This is the exhaust port of a turbomolecular pump: it joins the pump's aluminium base to the customer's KF 25 vacuum hose.

Take the flat on the side of the base as datum. It is 34 mm across and lies 69 mm from the pump's axis; the round side of the base stands 3 mm proud of it. In its centre is an M26 x 1.5 thread, 15 mm deep, which opens into the gas passage. The mouth is widened to 30 mm, 1.15 mm deep, for a 26 x 1.5 mm O-ring.

The outer end must be a standard KF 25 flange, with room behind it for the usual clamping ring. The clamp will be opened and closed many times. Inside is process gas at up to 10 mbar, outside is room air. People will grab the port when they lift the pump, so let it carry the full 9 kg at the flange. Yearly need: 600.

A clamped vacuum face must stay free of scratches through many hose changes, so the port is 304 stainless, harder than the base's aluminium. It is turned from bar, two flats are milled, and it is passivated.

The threaded end is 14 mm long. Next to the shoulder, 1.2 mm stays plain at 26 mm diameter, so the O-ring sits round a smooth wall instead of thread crests. A 33 mm collar closes the seal groove and stops metal to metal on the base.

The bore is 21 mm. The thread relief is 24 mm across, which leaves 1.5 mm of wall there; a 23 mm bore would leave 0.5 mm. With 88 N at the flange, 24 mm away, that section sees 88 x 24 x 12 / 6,740 = 3.8 MPa.

The flange face stands 21 mm from datum. That leaves 15 mm between the rim and the side of the base for the clamp. Two flats, 26 mm apart, take the spanner.

The model, in CadQuery:

```python
"""Outlet stub."""

from math import radians, tan
import cadquery as cq

OUTLET_THREAD = (26, 1.5)
KF_R, KF_RIM, KF_RECESS, KF_TUBE = 20, 3, (13.1, 2.5), 14  # KF 25
OUTLET_BORE = 21
OUTLET_L = 21
OUTLET_STUD = 14
FLATS, FLATS_Z, FLATS_W = 26, 4, 6  # for the outlet's spanner

major, bore, back = OUTLET_THREAD[0] / 2, OUTLET_BORE / 2, OUTLET_L - KF_RIM
recess_r, recess_z = KF_RECESS[0], OUTLET_L - KF_RECESS[1]

# (r, z) section, with its chamfers
section = [
    (bore, -OUTLET_STUD),
    (major - 1, -OUTLET_STUD),
    (major, -OUTLET_STUD + 1),
    (major, -3),
    (major - 1, -3),
    (major - 1, -1.2),
    (major, -1.2),
    (major, 0),
    (16.5, 0),
    (16.5, 3),
    (KF_TUBE, 3),
    (KF_TUBE, back - (KF_R - KF_TUBE) * tan(radians(15))),
    (KF_R, back),
    (KF_R, OUTLET_L - 0.2),
    (KF_R - 0.2, OUTLET_L),
    (recess_r + 0.3, OUTLET_L),
    (recess_r, OUTLET_L - 0.3),
    (recess_r, recess_z),
    (bore + 0.3, recess_z),
    (bore, recess_z - 0.3),
]
outlet = cq.Workplane("XZ").polyline(section).close().revolve(360, (0, 0, 0), (0, 1, 0))

# spanner flats
flats = (
    cq.Workplane("XY", origin=(0, 0, FLATS_Z))
    .pushPoints([(FLATS / 2 + 2.5, 0), (-FLATS / 2 - 2.5, 0)])
    .rect(5, 20)
    .extrude(FLATS_W)
)

result = outlet.cut(flats)
```
